Upper surface of the middle section of a drone's wing, above the fuel tank. 150 a year.

Datum: centre line and spar axis, in the chord plane.
- The section is 1,160 mm wide, with a constant 250 mm chord from y −75 to 175. The aerofoil has a four-digit thickness, 14%, on a cubic camber line, 2% high at a third of the chord.
- It meets the lower skin in the chord plane, at both edges.
- Rigid foam fills the wing from x ±76 to ±540, as far aft as y 122, and supports the skin.
- Mounting bosses, 16 mm across, stand through it at x ±66, y −36, 58 and 92.
- Lead bundles up to 8 mm thick bend down through it at x ±112, y −38 and 42.
- Sockets 10 mm across sit in the leading edge at x ±384, 6 mm above the chord plane, and reach 14 mm back.
- Air load at 4 g: 1.25 kPa on average.
- Exposed to petrol, exhaust oil, sun and rain.

Exhaust oil and spilt petrol rule out polycarbonate, which they craze. PPSU withstands both, and can be vacuum-formed as one open shell and then trimmed. Sun embrittles it when bare, so the outside is painted.

Because foam backs most of the skin, it needs little bending stiffness of its own and can be 1 mm thick, about 0.4 kg. Without the foam, a sheet this thin could wrinkle as the loaded wing bends.

The split in the chord plane leaves a shell without undercuts. At the trailing edge the section is thickened so that each skin keeps its full 1 mm there, and the joined edge is 2 mm thick instead of a feather edge.

The holes for the bosses are 18 mm, 1 mm clear all round, so the bosses and not the skin locate the wing. The lead holes are 14 mm, which leaves room for the bend. Two notches, 11 mm wide and 14 mm deep, clear the sockets in the leading edge.

CAD program (CadQuery, mm):

```python
"""Centre wing upper skin."""

import math
import cadquery as cq

WING_LOOM_HOLE = 14
LE, CHORD, SPAN, THICKNESS, CAMBER, WALL = -75, 250, 580, 0.14, 0.02, 1
CABLE_Y = 42
PITOT_LEAD_Y = -38
LOOM_X = 112
BOLT_X = 66
BOLT_YS = (-36, 92)
DOWEL_Y = 58
BOSS_D = 16
PITOT_X = 384
PITOT_NOTCH = (11, 14)


def both(size):
    return -size, size


def foil_point(s, inset=0):
    """y and z of an aerofoil with four-digit thickness on a cubic camber line; s runs from -1 at the trailing edge below, round the nose, to 1 above."""

    def skin(s):
        t = s * s
        half = 5 * THICKNESS * CHORD * (0.2969 * abs(s) - 0.126 * t - 0.3516 * t**2 + 0.2843 * t**3 - 0.1036 * t**4) + WALL * t
        return complex(LE + CHORD * t, 6.75 * CAMBER * CHORD * t * (1 - t) ** 2 + math.copysign(half, s))

    along = skin(s + 1e-6) - skin(s - 1e-6)
    point = skin(s) - inset * 1j * along / abs(along)
    return point.real, point.imag


def skin_lining(steps=20):
    """The inside of the skin, from the chord plane at the nose to the land at the trailing edge."""
    return [foil_point(k / steps, WALL) for k in range(steps)] + [(LE + CHORD - 1, 0)]


def foil_skin(steps=20):
    outside = [foil_point(k / steps) for k in range(steps + 1)]
    parameters = list(range(steps + 1))
    return (
        cq.Workplane("YZ")
        .spline(outside, parameters=parameters)
        .lineTo(LE + CHORD, 0)
        .lineTo(LE + CHORD - 1, 0)
        .spline(skin_lining(steps)[::-1], parameters=parameters)
        .close()
        .extrude(SPAN, both=True)
    )


boss_holes = (
    cq.Workplane("XY")
    .pushPoints([(x, y) for x in both(BOLT_X) for y in (*BOLT_YS, DOWEL_Y)])
    .circle((BOSS_D + 2) / 2)
    .extrude(40, both=True)
)

loom_holes = (
    cq.Workplane("XY")
    .pushPoints([(x, y) for x in both(LOOM_X) for y in (CABLE_Y, PITOT_LEAD_Y)])
    .circle(WING_LOOM_HOLE / 2)
    .extrude(40, both=True)
)

pitot_notches = (
    cq.Workplane("XY")
    .pushPoints([(x, LE) for x in both(PITOT_X)])
    .slot2D(2 * PITOT_NOTCH[1], PITOT_NOTCH[0], 90)
    .extrude(30, both=True)
)

result = foil_skin().cut(boss_holes).cut(loom_holes).cut(pitot_notches)
```
